Each rotor pod of a spraying drone has a motor controller that passes 1.2 kW in hover and 2.9 kW for ten seconds. This part carries its heat into the rotor's downwash.

Datum: the rotor's axis, at the underside of the pod casting. x points outward, z up.

- The casting has four M3 posts, 7.5 mm across, ending at z = 0, at x = −8 and 24, y = ±31. Its roof is at z = 19.
- The casting's nose, x = 42.5 to 47, has an opening 57 mm wide and 15 mm high above z = 0. Beyond it a vented hood gives 12.3 mm of height as far as x = 78.5.
- The board's upper face lies at z = −3.5 and shares the four screws. Its hot parts lie under a 1 mm soft pad at x = 1 to 30, y = ±26.5, to be pressed to 0.75 mm.
- Three 5 mm motor leads rise through x = 36, y = 0 and ±8.2. Plug pins stand up from the board at x = −5, y = ±18.5.
- Wet, with pesticide mist. 8,000 a year.

Heat has to travel from the pad at x = 1 to 30 out to the moving air under the hood, so the section should be constant along x. That suits an extrusion, sawn to 91 mm. 6063 extrudes thin fins well and conducts well.

Nine fins, 1.5 mm thick and 12 mm high at 6.5 mm pitch, span 53.5 mm. They pass between the posts and through the 57 mm opening, and end at x = 78 in the wash.

The base is 2.75 mm thick. Along each edge an 8 mm rail stands 0.75 mm lower and rests on the board, so tightening the screws presses the pad to exactly that gap.

Two slots are milled from the flat side. One, 28 × 10 mm, goes right through base and fins for the motor leads. The other is only 1.5 mm deep and clears the plug pins. The rails are drilled 3.4 mm for the screws. Anodising protects the metal from the spray.

The part in CadQuery (millimetres):

```python
"""Heat sink. Its fins run out under the vented hood, into the rotor's wash."""

import cadquery as cq

CLEAR = {2.5: 2.9, 3: 3.4, 4: 4.5, 5: 5.5, 6: 6.6}
ESC_SCREWS = [(x, y) for x in (-8, 24) for y in (-31, 31)]
PHASE_X = 36
SINK_X, SINK_HALF, SINK_BASE, SINK_RAIL, FIN_H, FIN_T, FIN_PITCH, FINS = (-13, 78), 35, 2.75, 8, 12, 1.5, 6.5, 9
PAD_GAP = 0.75
ESC_PLUGS = {"J3": (3, -5, 18.5, 90), "J4": (4, -5, -18.5, 270)}
SINK_SLOT, SINK_SLOTS = 10, [(PHASE_X, 28, FIN_H + 0.5), (ESC_PLUGS["J3"][1], 52, -1.25)]  # x, length and top of the way for the phase leads, and of the relief over the plugs' pins


def bar(width, z0, z1):
    """A rectangle across the sink's end, from z0 to z1, ready to extrude along x."""
    return cq.Workplane("YZ", origin=(SINK_X[0], 0, (z0 + z1) / 2)).rect(width, z1 - z0)


length_x = SINK_X[1] - SINK_X[0]

base = bar(2 * SINK_HALF, -SINK_BASE - PAD_GAP, 0).extrude(length_x).edges("|X").fillet(0.5)
recess = bar(2 * (SINK_HALF - SINK_RAIL), -SINK_BASE - PAD_GAP, -SINK_BASE).extrude(length_x)
fins = (
    cq.Workplane("YZ", origin=(SINK_X[0], 0, (FIN_H - 1) / 2))
    .rarray(FIN_PITCH, 1, FINS, 1)
    .rect(FIN_T, FIN_H + 1)
    .extrude(length_x)
    .edges("|X")
    .fillet(0.5)
)
screws = cq.Workplane("XY").pushPoints(ESC_SCREWS).circle(CLEAR[3] / 2).extrude(-2 * SINK_BASE)

sink = base.cut(recess).union(fins).cut(screws)
for x, length, top in SINK_SLOTS:
    slot = cq.Workplane("XY", origin=(x, 0, -SINK_BASE)).slot2D(length, SINK_SLOT, 90).extrude(SINK_BASE + top)
    sink = sink.cut(slot)

result = sink
```
